Cassettes 28.5 mm wide and 6.5 mm thick are pushed one by one along a flat metal deck, and must enter a 29.3 mm wide nest at its end without catching. A guide is needed on each side of their path, 600 a year in all. From the path's centreline, the deck extends 24 mm to one side and 27 to the other; it is 3 mm thick and can be threaded. The guides have the last 56 mm before the deck's end, and cassettes may arrive up to 2 mm off line. The pusher is rated at 15 N, little of which turns sideways, and the track stays dry, with some plastic dust.

Sliding plastic cassettes want a smooth, dry edge, and acetal gives that without a coating. The outline is flat, so each guide is laser-cut from 5 mm sheet, with no mould. That height backs most of the cassette's 6.5 mm side.

The guiding edge stands 14.65 mm from the centreline. Two of them make a channel of 29.3 mm, equal to the nest, with 0.4 mm a side for the cassette. Over the last 10 mm at the entry the edge falls back by 2 mm, with a soft corner, and gathers cassettes that come off line.

The piece is 54 mm long and 8.35 wide, and its outer edge stays 1 mm inside the narrower side of the deck. Both holes lie on one line and have no countersink. Turned over, the same piece fits the other side, so there is only one part to cut and stock. M3 screws in 3.4 mm holes let the fitter align it.

CAD program (FreeCAD, mm):

```python
"""Deck guide.

The origin lies on the deck, on the line of the holes, 19 mm from the path's centreline and 29 mm from the deck's end.
y points to the path, and cassettes enter at the +x end. The guide on the other side is this one turned over about x.
"""

import FreeCAD as App
import Part
from FreeCAD import Vector

CLEAR = {3: 3.4, 4: 4.5, 5: 5.5}  # ISO 273 clearance holes
guide_holes = (-8, 16)
guide_y = 19
guide_t = 5
nest_w = 29.3


def round_corners(shape, radius, corners):
    """Fillets the upright edges at the given corners."""
    middles = [Vector(x, y, guide_t / 2) for x, y in corners]
    edges = [e for e in shape.Edges if any(e.CenterOfMass.distanceToPoint(m) < 0.01 for m in middles)]
    return shape.makeFillet(radius, edges)


inner = guide_y - nest_w / 2
points = [(-27, -4), (27, -4), (27, inner - 2), (17, inner), (-27, inner)]
outline = Part.makePolygon([Vector(x, y, 0) for x, y in [*points, points[0]]])
guide = Part.Face(outline).extrude(Vector(0, 0, guide_t))
guide = round_corners(guide, 1, [(-27, -4), (27, -4), (-27, inner)])
guide = round_corners(guide, 20, [(17, inner)])

for x in guide_holes:
    guide = guide.cut(Part.makeCylinder(CLEAR[3] / 2, guide_t, Vector(x, 0, 0)))

result = guide
Part.show(result)
```
